Above the wheels of a driverless stacker, a level floor has to carry a 60 kg battery and two safety scanners. Take x from the truck's middle, y toward the forks from the mast's back. It rests on two lug tops 160 mm above the floor, 86 mm wide and 20 thick, at y −110 and −210, each with M8 threads at x ±25. A skirt encloses it, with inside faces at y −303 and x ±433 and 26° facets. The uprights fill x ±321 to ±362 from y −121 to 0, and the bay between them stays open except over the rear lug. The battery's two feet stand at x ±100. The scanners hang at (±393, −136), turned 45°, on M4 screws 22 mm either side of a central cable. Springs of 32 mm pass at (±330, −168), wheel cables at (±215, −220) and a 4 mm lead at (386, −60). Yearly need: 200.

Everything here hangs from or stands on one level, so I use a single flat plate, laser-cut from 15 mm mild steel S235 and drilled in a jig. Its outline fills the skirt, to which it is welded, and steps round the uprights. Between them it stops at y −124, except for a tongue 90 mm wide that reaches back over the rear lug.

Four M8 screws hold it on the lugs, with their heads countersunk flush.

The holes follow what passes through. The springs get 40 mm, 4 mm clear all round. The wheel cables share 44 mm on each side. Each scanner has an 18 mm hole for its cable between two 4.5 mm screw holes, and the single lead has 15 mm.

The part in CadQuery (millimetres):

```python
"""Tray."""

from math import cos, radians, sin, tan
import cadquery as cq

CLEAR = {3: 3.4, 4: 4.5, 5: 5.5, 6: 6.6, 8: 9, 10: 11, 12: 13.5}
SINK = 2.25  # countersink over thread size
SIDES = (1, -1)
HALF, DEPTH, FRONT_HALF, FACET = 440, 310, 172, 26
FRONT_R, SIDE_R, EASE = 80, 60, 6  # each layer's corners are rounder by EASE, so that only the flats bear
CORNER_Y = -DEPTH + (HALF - FRONT_HALF) * tan(radians(FACET))
SHELL_T = 2
SKIRT_T = 5
SCANNER_AT = (393, -136)
SCANNER_HOLE = 22
EDGE_RISER = (386, -60)
MAST_HALF = 362
MAST_DEEP = 121
BAY_HALF, BAY_Y = MAST_HALF + 2, -MAST_DEEP - 3
TRAY_Z = (160, 175)
TRAY_WIRE = (215, -220)
TRAY_HOLE = 44
BODY_SET = (210, -160)
LUG_T = 20
LUG_GAP = 40
LUG_SCREW = 25
SPRING_AT = (330, -168)
SPRING_D = 32


def both(x, y):
    """The same place on the near and far sides."""
    return [(s * x, y) for s in SIDES]


SCANNER_SCREWS = [
    (s * (SCANNER_AT[0] + h * SCANNER_HOLE * cos(radians(45))), SCANNER_AT[1] + h * SCANNER_HOLE * sin(radians(45)))
    for s in SIDES
    for h in SIDES
]
LUG_SCREWS = [(h * LUG_SCREW, BODY_SET[1] + s * (LUG_GAP + LUG_T / 2)) for s in SIDES for h in SIDES]

t = TRAY_Z[1] - TRAY_Z[0]
wall = SHELL_T + SKIRT_T
x, tongue = HALF - wall, LUG_SCREW + 20

# the near side's corners from the front round to the tongue: x, y, radius
corners = [
    (FRONT_HALF - wall * tan(radians(FACET / 2)), -DEPTH + wall, FRONT_R + 2 * EASE - wall),
    (x, CORNER_Y + wall * tan(radians((90 - FACET) / 2)), SIDE_R + 2 * EASE - wall),
    (x, -4, 0),
    (BAY_HALF + 1, -4, 4),
    (BAY_HALF + 1, BAY_Y, 4),
    (tongue, BAY_Y, 8),
    (tongue, BODY_SET[1] + LUG_GAP + LUG_T + 3, 8),
]
near = [(px, py) for px, py, _ in corners]
far = [(-px, py) for px, py in reversed(near)]

tray = cq.Workplane("XY", origin=(0, 0, TRAY_Z[0])).polyline(near + far).close().extrude(t)
for px, py, r in corners:
    if r:
        for place in both(px, py):
            tray = tray.edges(cq.selectors.NearestToPointSelector((*place, TRAY_Z[0] + t / 2))).fillet(r)

result = (
    tray.faces(">Z")
    .workplane(origin=(0, 0, 0))
    .pushPoints(both(*TRAY_WIRE))
    .hole(TRAY_HOLE)
    .pushPoints(both(*SPRING_AT))
    .hole(SPRING_D + 8)
    .pushPoints(both(*SCANNER_AT))
    .hole(18)
    .pushPoints([EDGE_RISER])
    .hole(15)
    .pushPoints(SCANNER_SCREWS)
    .hole(CLEAR[4])
    .pushPoints(LUG_SCREWS)
    .cskHole(CLEAR[8], SINK * 8, 90)
)
```
